- A thin steel band clamps a sensor to a cylinder's barrel. This plate backs one of the band's two tabs and takes the clamping screw. Datum: the screw's axis.
- Tab: stainless strip 0.4 mm thick and 12 mm wide, with a 4.5 mm hole. It is flat from 8.4 mm on the barrel's side to 5.4 mm on the free side.
- Screw: M4, tightened to 0.8 N m, about 1 kN. It comes through the tab and reaches 3.1 mm beyond it.
- The tab must stay flat when the screw pulls.
- Oil mist and coolant.
- 6,000 a year, two per cylinder.

A 0.4 mm tab would fold round the screw, and it is far too thin for a thread. A plate of 1.5 mm stiffens it. The plate is 12 mm wide and runs from 8.2 mm inward to 5 mm outward, so it covers the flat part and stays off the bend.

At 1.5 mm, though, M4 finds only two turns. A loose nut would be one more piece to hold while the sensor is being set. Instead the press draws a collar another 1.5 mm high, and it is tapped in the same die. That makes 3 mm of thread, just over four turns, and the screw ends almost flush with it.

Stainless 304 draws well, spot welds to the stainless band and needs no plating. The corners are rounded to 1.5 mm for the hands that adjust it.

The part in CadQuery (millimetres):

```python
"""Band nut plate. Stiffens one of the band's two tabs, and takes the screw in a drawn and tapped collar."""

import cadquery as cq

M4_D = 4  # band screw, tightened to 0.8 N m
BAND_W = 12
SCREW_R = 38
PLATE_T, PLATE_FROM, PLATE_TO, PLATE_CORNER, PLATE_COLLAR = 1.5, 29.8, 43, 1.5, 1.5

collar = cq.Workplane("XY").circle((M4_D + PLATE_T) / 2).extrude(PLATE_T + PLATE_COLLAR)
hole = cq.Workplane("XY").circle(M4_D / 2).extrude(PLATE_T + PLATE_COLLAR)

plate = (
    cq.Workplane("XY")
    .center((PLATE_FROM + PLATE_TO) / 2 - SCREW_R, 0)
    .rect(PLATE_TO - PLATE_FROM, BAND_W)
    .extrude(PLATE_T)
    .edges("|Z")
    .fillet(PLATE_CORNER)
    .union(collar)
    .cut(hole)
)

result = plate
```
